Two ink bottles ride beside the print head of a machine that reverses every few seconds. They stand in a shallow open tray. The part to design closes in their upper half and keeps them upright.

Heights are from the bottles' feet.
- Bottles: 52 mm in diameter, 62 mm between centres. Their caps are 60 mm across, with undersides at 140 mm.
- Tray: 122 by 136 mm outside, the longer side along the line of bottles, with its rim at 48 mm. A plate fixed in it, 25 mm up, holds the bottles centred in two 53 mm holes. The new part should match the tray's outline and leave a narrow visible joint.
- One long side lies against the painted steel wall of the head's housing for 38 mm at one end, and is fixed to it there for good. The other 98 mm stand free.
- The bottles must lift out upwards by their caps, with the part left in place.
- In an emergency stop each bottle pushes sideways with about 5 N. Weight on the head should be low.
- 100 a year.

This is a light box, open below, with two holes in its top. I fold it from one blank of 1.2 mm DC01, laser-cut with the holes already in it, and weld it to the housing before painting. For 100 a year a drawn or moulded cover would not repay its tool.

The outline is 122 by 136 mm, like the tray. The sides are 85 mm deep and end 2 mm above the tray's rim, which makes the joint an even line. The corners are notched so that the four flanges fold without tearing.

Each hole is 53 mm, half a millimetre clear around the bottle. Together with the tray's plate, that holds it upright in a stop, yet lets it lift straight out. The top lies 5 mm below the caps, so they stay outside where fingers can grip them. At 5 N a bottle the thin sheet is ample.

The part in FreeCAD (millimetres):

```python
"""Bottle cover, drawn upside down: the outer face of its top lies on z = 0, 135 above the bottles' feet, and z points down.

The bottles stand in line along y. BOX_Z and BOX_SEAM are heights in the machine, where the bottles' feet are at 183.2.
"""

import FreeCAD as App
import Part
from FreeCAD import Vector

PZ = Vector(0, 0, 1)


def row(pitch, count, middle=0):
    return [middle + pitch * (k - (count - 1) / 2) for k in range(count)]


THIN = 1.2
BOX_W = 122
BOX_D = 136
BOX_Z = (182, 318)
BOX_SEAM = 232
HEADER_D = 52
HEADER_YS = row(62, 2)


def block(length, width, z0, z1, radius):
    """A block with its two bottom edges along y rounded."""
    box = Part.makeBox(length, width, z1 - z0, Vector(-length / 2, -width / 2, z0))
    edges = [e for e in box.Edges
             if abs(e.CenterOfMass.z - z0) < 0.01 and abs(e.CenterOfMass.x) > length / 4]
    return box.makeFillet(radius, edges)


def folded(length, width, height, t):
    """A sheet folded up at both ends of its length, along x. The inside radius is t."""
    return block(length, width, 0, height, 2 * t).cut(block(length - 2 * t, width, t, height, t))


def pan(length, width, height, t):
    """A tray on z = 0 with its flanges folded up and its corners relieved."""
    relief = 2 * t + 0.5
    sides = folded(length, width - 2 * relief, height, t)
    ends = folded(width, length - 2 * relief, height, t).rotated(Vector(0, 0, 0), PZ, 90)
    return sides.fuse(ends).removeSplitter()


cover = pan(BOX_W, BOX_D, BOX_Z[1] - BOX_SEAM - 1, THIN)
for y in HEADER_YS:
    cover = cover.cut(Part.makeCylinder((HEADER_D + 1) / 2, THIN, Vector(0, y, 0), PZ))

result = cover
Part.show(result)
```
